Each of four small drone motors needs a fixed core that joins it to the frame, holds the stator and carries the bearings; that makes 12,000 a year. Heights run from the mounting face along the axis: a 2.5 mm frame plate is on the other side of that face, with M2 × 5 screws on a 9 mm circle, four at 90°; the stator, 5.5 mm in bore and 4 mm long, starts at 4.5 mm, with its windings reaching back to 3.4 mm and their three leads leaving sideways; two 1.5 × 4 × 2 mm bearings carry the shaft, the outer one ending at 9.0 mm and the inner one starting at 0.3 mm to leave room for a shim. The motor gives 20 mN m at peak and 1.8 N of thrust towards the frame, in open, dusty air.

Both bearing seats must share one axis with the stator, so the piece is turned and bored from 6061 aluminium bar; the feet are milled and tapped afterwards.

The tube is 5.46 mm outside and the seats are 4.02 mm, which leaves a 0.72 mm wall and 0.02 mm for bonding the bearings. Between them the bore narrows to 3.2 mm, giving each outer ring a step to rest on. The bearings' centres are 6.7 mm apart.

A 6.5 mm neck up to 4.5 mm makes the shoulder for the stator. Bonded over 4 mm of tube, the stack loads the glue with 20 / (2π × 2.73² × 4) = 0.1 MPa.

The four feet are 2.3 mm thick. The screws reach 2.5 mm past the face, so they use the whole thread and stop 0.9 mm short of the windings. The leads leave between two feet.

The part in CadQuery (millimetres):

```python
"""Motor base. Four tapped feet and the bearing tube, with a shoulder for the stator."""

from math import asin, atan2, cos, dist, radians, sin
import cadquery as cq

M2 = 2.0
MOUNT_R = 4.5
FOOT_H, FOOT_R, NECK_D, TUBE_D, TUBE_END, TUBE_BORE = 2.3, 1.9, 6.5, 5.46, 9.0, 3.2
BEARING_D = 4.0
BEARING_W = 2.0
SHIM_T = 0.3
SEAT_D = BEARING_D + 0.02
STATOR_AT = 4.5
LEAD_IN = 0.2


def polar(r, angle):
    return r * cos(radians(angle)), r * sin(radians(angle))


def belt(corners):
    """The outline of a belt laid anticlockwise round circles (x, y, r); a negative r is an inside corner."""
    runs = []
    for (x0, y0, r0), (x1, y1, r1) in zip(corners, corners[1:] + corners[:1]):
        way = atan2(y1 - y0, x1 - x0) + asin((r0 - r1) / dist((x0, y0), (x1, y1)))
        out_x, out_y = sin(way), -cos(way)
        runs.append(((x0 + out_x * r0, y0 + out_y * r0), (x1 + out_x * r1, y1 + out_y * r1)))
    outline = cq.Workplane("XY").moveTo(*runs[0][0])
    for (_, b), (c, _) in zip(runs, runs[1:] + runs[:1]):
        outline = outline.lineTo(*b)
        if dist(b, c) > 1e-6:
            outline = outline.tangentArcPoint(c, relative=False)
    return outline.close()


def turned(profile):
    """The round piece revolved from an (r, z) profile."""
    return cq.Workplane("XZ").polyline(profile).close().revolve(360, (0, 0), (0, 1))


def foot_outline():
    """The base's four feet; the leads leave between two of them."""
    return belt([c for a in range(0, 360, 90) for c in ((*polar(MOUNT_R, a), FOOT_R), (*polar(6.6, a + 45), -2.2))])


seat, bore = SEAT_D / 2, TUBE_BORE / 2
base = (
    foot_outline()
    .extrude(FOOT_H)
    .union(cq.Workplane("XY").circle(NECK_D / 2).extrude(STATOR_AT))
    .union(cq.Workplane("XY").circle(TUBE_D / 2).extrude(TUBE_END))
    .faces(">Z")
    .edges()
    .chamfer(LEAD_IN)
)
base = base.cut(
    turned([(0, 0), (seat + LEAD_IN, 0), (seat, LEAD_IN), (seat, SHIM_T + BEARING_W), (bore, SHIM_T + BEARING_W),
            (bore, TUBE_END - BEARING_W), (seat, TUBE_END - BEARING_W), (seat, TUBE_END - LEAD_IN), (seat + LEAD_IN, TUBE_END), (0, TUBE_END)])
)
base = base.cut(cq.Workplane("XY").polarArray(MOUNT_R, 0, 360, 4).circle(M2 / 2).extrude(TUBE_END))

result = base
```
